Every microscope objective of this type comes out with a slightly different focus. One piece between body and lens barrel has to correct that, after the lenses are closed up.

- Datum: the body's seat, a flat ring from 23.7 to 26.2 mm across.
- The barrel's flange faces it, flat from 23.5 to 25.4 mm, and is screwed up against the piece.
- The barrel's 23.49 mm pilot passes through the middle.
- The piece goes in through a female M26 x 0.5 thread, 25.46 mm at its crests.
- Separation needed: 0.8 mm nominal, anywhere from 0.4 to 1.2 mm, known only after measuring that objective.
- The focus must end up within 0.05 mm, and the barrel must not tilt.
- Its only load is the clamping force of the flange's thread. 3,000 a year.

A flat ring does this: it gives a face-to-face stop, and its thickness alone sets the focus. Once the objective is measured, the ring is parted from brass tube about 0.1 mm over the thickness it needs, and both faces are lapped parallel to size. Lapping then has only hundredths to take off each face. One tube covers the whole range, and no stock of graded rings is needed.

The outside is 25.4 mm, which just passes the 25.46 mm thread crests and reaches the edge of the flange's flat. The hole is 23.8 mm, clear of the pilot by about 0.15 mm all round, so the pilot does the centring and the ring cannot bind on it.

That leaves a bearing 0.8 mm wide near the largest possible diameter, where a given error in flatness tilts the barrel least. The nominal thickness is 0.8 mm.

The part in OpenSCAD (millimetres):

```openscad
// Focus shim. z = 0 is the face on the barrel's flange; the body's seat is at z = SHIM_H.

$fn = 192;

LEAD_IN = 0.3;  // chamfer on the barrel flange's M26 x 0.5 thread
COLLAR_D = 26;
SHIM_D = COLLAR_D - 2 * LEAD_IN;
SHIM_BORE_D = 23.8;
SHIM_H = 0.8;

eps = 0.01;

module washer(d, hole_d, thickness) {
    difference() {
        cylinder(d = d, h = thickness);
        translate([0, 0, -eps])
            cylinder(d = hole_d, h = thickness + 2 * eps);
    }
}

washer(SHIM_D, SHIM_BORE_D, SHIM_H);
```
